A small roof is wanted over the electronics of a quadcopter. It ties together the tops of four standoffs, each 5 mm across with an M3 thread, at (±15.25, ±24.5) mm from the roof's centre. M3 x 8 screws come from above and need at least 5 mm of thread in the standoff.

The nose is toward -y. If someone shoves the soft camera head backward with 100 N, it lies down on the roof's front edge with about 75 N, spread along the edge. The head needs the space ahead of y -32; the battery begins behind y 44.

We'd like to see and reach the board underneath. Mass up to 6 g, outdoor use, 200 a year. The shop doesn't cut carbon fibre.

At 2 mm thick the plate leaves 6 mm of each M3 x 8 screw in the standoff. Phenolic laminate keeps it near 4.5 g, where aluminium would weigh almost twice that. Holes, window and outline are routed in one set-up, and the plate is then turned over for its edges.

The outline, 41 x 60 mm, leaves 3.6 mm or more outside the screw holes. A 23 x 38 mm window gives sight of the board. The holes are chamfered only on top, where the screws enter, so each standoff bears on a square edge.

The window sits 6.5 mm toward the nose, which leaves a front strip 4.5 mm wide. Taken as hinged at the standoffs, 30.5 mm apart, the strip carries about 56 of the 75 N and sees 213 / 3 = 71 MPa. The laminate breaks near 100, so this shove has to be tested.

CAD program (FreeCAD, mm):

```python
"""Top plate."""

import FreeCAD as App
import Part
from FreeCAD import Vector

M3_CLEAR = 3.2
EDGE_BREAK = 0.3
TOP_T = 2
STANDOFF_PITCH = (30.5, 49)
TOP_W, TOP_L, TOP_R = 41, 60, 4
TOP_WINDOW_W, TOP_WINDOW_L, TOP_WINDOW_R, TOP_WINDOW_Y = 23, 38, 2, -6.5


def rounded_box(width, length, radius, y=0):
    box = Part.makeBox(width, length, TOP_T, Vector(-width / 2, y - length / 2, 0))
    corners = [e for e in box.Edges if e.BoundBox.ZLength > TOP_T / 2]
    return box.makeFillet(radius, corners)


plate = rounded_box(TOP_W, TOP_L, TOP_R)
plate = plate.cut(rounded_box(TOP_WINDOW_W, TOP_WINDOW_L, TOP_WINDOW_R, TOP_WINDOW_Y))
plate = plate.makeChamfer(EDGE_BREAK, [e for e in plate.Edges if e.BoundBox.ZLength < TOP_T / 2])

for x in (-STANDOFF_PITCH[0] / 2, STANDOFF_PITCH[0] / 2):
    for y in (-STANDOFF_PITCH[1] / 2, STANDOFF_PITCH[1] / 2):
        hole = Part.makeCylinder(M3_CLEAR / 2, TOP_T, Vector(x, y, 0))
        countersink = Part.makeCone(
            M3_CLEAR / 2, M3_CLEAR / 2 + EDGE_BREAK, EDGE_BREAK, Vector(x, y, TOP_T - EDGE_BREAK)
        )
        plate = plate.cut(hole).cut(countersink)

result = plate
Part.show(result)
```
